- Job: one of four uprights in the welded stand of a palletizing robot.
- Heights are from the hall floor. Below, it stands on a 300 x 300 foot plate whose top is at 20 mm. Above, a closing plate lies with its underside at 1,234 mm.
- Beams 140 mm wide and high are welded to two adjacent faces from 1,102 to 1,242 mm, and to one face from 40 to 180 mm. Gussets 12 mm thick are welded on under the two upper beams, down to 902 mm, and ribs 12 mm thick to the other two faces, from 20 to 180 mm.
- Load: up to 22 kN along it when the arm brakes at full reach, and 3.1 kN sideways at the top when the arm starts to turn. The top should sway less than 0.5 mm.
- Both ends are closed by welding.
- Indoors, painted together with the stand.
- 240 a year.

The sway limit decides this part, not strength. I take square tube 140 x 140 x 6 in S235, as wide as the beams. Its faces are flat for only 116 mm between the 12 mm corners, so the beams' side walls end over the rounding, and their upright seams are groove welds that fill it. The leg ends 8 mm below the tops of the upper beams, so their top walls are welded to the edge of the closing plate instead. It is sawn to 1,214 mm, the distance between foot plate and closing plate.

- Sway, held at both ends over 1.1 m: 3,100 × 1,100³ / (12 × 210,000 × 9.2 million) = 0.2 mm.
- Stress: 22,000 / 3,120 = 7 MPa along the leg, plus about 13 MPa of bending. Plain S235 is ample, and welds without preheating.

Both ends get welded shut, so hot air needs a way out. A 6 mm hole through one wall at mid-length does that, well away from all the beams. Nothing else is machined: square saw cuts are good enough, because the stand's top is faced after welding.

CAD program (CadQuery, mm):

```python
"""Leg. Built upright about its mid-length, which stands 627 mm above the hall floor. FRAME_TOP and FOOT_TOP count from the stand's top, 1280 mm above the floor."""

import cadquery as cq

PEDESTAL_H = 1280
TUBE, TUBE_WALL, TUBE_CORNER = 140, 6, 12
TOP_PLATE, LEG_CAP_T, FOOT_PLATE = (1040, 1110, 38), 8, (300, 20, 115)  # the top plate is faced after welding


def box_section(side, wall, corner, length):
    inside = side - 2 * wall
    bore = cq.Workplane("XY").box(inside, inside, length).edges("|Z").fillet(corner - wall)
    return cq.Workplane("XY").box(side, side, length).edges("|Z").fillet(corner).cut(bore)


FRAME_TOP, FOOT_TOP = -TOP_PLATE[2], FOOT_PLATE[1] - PEDESTAL_H
TUBE_LENGTH = FRAME_TOP - LEG_CAP_T - FOOT_TOP
TUBE_VENT = cq.Workplane("XZ", origin=(0, -TUBE / 2, 0)).circle(6 / 2).extrude(-(TUBE_WALL + 1))  # lets the hot air out in welding

result = box_section(TUBE, TUBE_WALL, TUBE_CORNER, TUBE_LENGTH).cut(TUBE_VENT)
```
